A bed's side rail is a hollow box: a 12 mm plywood panel inside, a 3 mm plywood skin outside, and a long strip of wood along the top and bottom. We need the upright that keeps this box from collapsing between its ends.

1. It fills the space between panel and skin, 45 mm, and between the two strips, 237 mm.
2. The panel is glued to it and drawn up by two 3.5 x 40 countersunk wood screws, 80 mm above and below mid-height, on the upright's centreline. They pass through the panel first.
3. A person kneeling on the rail's top edge can put 1,250 N straight down on one upright.
4. It stays dry and hidden.
5. Three go in each rail: 30,000 a year.

The load is small for wood. On a section of 45 x 20 mm, 1,250 N is 1.4 N/mm² along the grain, so plain pine is enough. The 45 and 237 mm come from the box. The 20 mm thickness is mine: it gives the glue a useful face and leaves more than 8 mm of wood on each side of a screw.

The piece is a straight block, sawn to length from strip with the grain upright. Two 2.5 mm pilot holes are drilled in a jig, 80 mm either side of the middle. After the 12 mm panel, a 40 mm screw reaches 28 mm into the stud, so the pilots are 30 mm deep and the tip doesn't bottom. There are no rebates or chamfers, and either end can go up.

The part in FreeCAD (millimetres):

```python
"""Rail stud."""

import FreeCAD as App
import Part
from FreeCAD import Vector

COVER = 1
SCREW_PILOT = 2.5
PILOT_DEPTH = 30
RAIL_T = 72
RAIL_H = 275
PANEL_T = 12
RAIL_SKIN = 3
RAIL_FOAM = 10
TOP_FOAM = 6
CORE_H = RAIL_H - 2 * COVER - TOP_FOAM
BATTEN_W, BATTEN_H = RAIL_T - 2 * COVER - PANEL_T - RAIL_SKIN - RAIL_FOAM, 15
STUD_T = 20
STUD_H = CORE_H - 2 * BATTEN_H
STUD_SCREWS = [-80, 80]

STUD_PILOTS = [Vector(0, 0, z) for z in STUD_SCREWS]

stud = Part.makeBox(BATTEN_W, STUD_T, STUD_H, Vector(0, -STUD_T / 2, -STUD_H / 2))
for point in STUD_PILOTS:
    stud = stud.cut(Part.makeCylinder(SCREW_PILOT / 2, PILOT_DEPTH, point, Vector(1, 0, 0)))

result = stud
Part.show(result)
```
